- Holds a loose cable plug inside a motor's rear housing, and lets a fitter lift it out by hand to mate it.
- Plug: 9 mm wide, 13.5 high, 19 long, 4 g. Ribs on its sides leave 10.4 mm free between them along its length.
- Seat: a flat cast pad, 7 mm wide, with an M3 thread in its middle. The screw's head is 3 mm high.
- Datum is the pad's face: the cover is 25 mm above it, and a wall stands 5.7 mm to one side of the screw's axis, up to 9 mm high.
- Shocks of 5 g, up to 125 °C, some condensation.
- 16,000 a year, two to a motor.

The clip must still grip the plug after long spells at up to 125 °C, which speaks against a moulded one that creeps. I bend it from 0.4 mm stainless 301, which comes spring-hard and needs no plating. Strip of the clip's own width, 10 mm, is pierced, cut off and formed, so there is hardly any scrap.

At 10 mm it fits between the plug's ribs with 0.2 mm on each side, and they stop the plug from sliding along. The legs stand 9 mm apart inside. Above the plug they lean in by 25° and hook over its edges, then flare out by 35° to guide it in.

The plug rests on the screw's head, so the legs leave 3 mm under it. The clip is about 21.7 mm high, clear of the cover, and its legs pass the side wall by 0.8 mm.

CAD program (FreeCAD, mm):

```python
"""Plug clip."""

import math
import FreeCAD as App
import Part
from FreeCAD import Vector

CLEAR = {3: 3.4, 4: 4.5, 8: 9}
PLUG_W = 9
PLUG_H = 13.5
HOLDER_T, HOLDER_W, HOLDER_R, HOLDER_REST = 0.4, 10, 1.6, 3  # the plug rests on the head of the clip's screw
HOOK_L, HOOK_TURN, FLARE_L, FLARE_TURN = 2.2, 25, 3, 35


def slope(degrees):
    return math.tan(math.radians(degrees))


def turned(x, y, degrees):
    c, s = math.cos(math.radians(degrees)), math.sin(math.radians(degrees))
    return x * c - y * s, x * s + y * c


def rounded(corners):
    """A polygon of (x, y) or (x, y, corner radius)."""
    points = [Vector(0, c[0], c[1]) for c in corners]
    bends = []
    for k, (corner, p) in enumerate(zip(corners, points)):
        if len(corner) == 2:
            bends.append((p,))
            continue
        radius = corner[2]
        a = (points[k - 1] - p).normalize()
        b = (points[(k + 1) % len(points)] - p).normalize()
        half = a.getAngle(b) / 2
        setback = radius / math.tan(half)
        middle = p + (a + b).normalize() * (radius / math.sin(half) - radius)
        bends.append((p + a * setback, middle, p + b * setback))
    edges = []
    for bend, following in zip(bends, bends[1:] + bends[:1]):
        if len(bend) == 3:
            edges.append(Part.Arc(*bend).toShape())
        edges.append(Part.LineSegment(bend[-1], following[0]).toShape())
    return Part.Face(Part.Wire(edges))


def folds(path):
    """The angle through which a path turns at each of its corners, positive to the left."""
    legs = [Vector(*b[:2]) - Vector(*a[:2]) for a, b in zip(path, path[1:])]
    return [math.degrees(math.atan2(a.cross(b).z, a.dot(b))) for a, b in zip(legs, legs[1:])]


def folded(path, t):
    """The section of a strip, t thick, that lies to the left of a path of (x, y, inner radius)."""
    near, far = [], []
    for k, (corner, fold) in enumerate(zip(path, [0, *folds(path), 0])):
        a, b = path[max(k - 1, 0)], path[max(k, 1)]
        dx, dy = turned(0, t / math.cos(math.radians(fold / 2)), math.degrees(math.atan2(b[1] - a[1], b[0] - a[0])) + fold / 2)
        near.append((corner[0], corner[1], *(r + t * (fold > 0) for r in corner[2:])))
        far.append((corner[0] + dx, corner[1] + dy, *(r + t * (fold < 0) for r in corner[2:])))
    return rounded(near + far[::-1])


def clip_path():
    """The clip's outer face: its base, legs, the hooks over the plug's edges and their lead-in."""
    knee = Vector(PLUG_W / 2 + HOLDER_T, HOLDER_T + HOLDER_REST + PLUG_H + HOLDER_T * slope(HOOK_TURN / 2), 0)
    nose = knee + Vector(*turned(0, HOOK_L, HOOK_TURN))
    tip = nose + Vector(*turned(0, FLARE_L, -FLARE_TURN))
    side = [(knee.x, 0, HOLDER_R), (knee.x, knee.y, HOLDER_R), (nose.x, nose.y, HOLDER_R), (tip.x, tip.y)]
    return [(-c[0], *c[1:]) for c in side[::-1]] + side


section = folded(clip_path(), HOLDER_T)
section.translate(Vector(-HOLDER_W / 2, 0, 0))
clip = section.extrude(Vector(HOLDER_W, 0, 0))
clip = clip.cut(Part.makeCylinder(CLEAR[3] / 2, 2 * HOLDER_REST, Vector(0, 0, -HOLDER_REST)))

result = clip
Part.show(result)
```
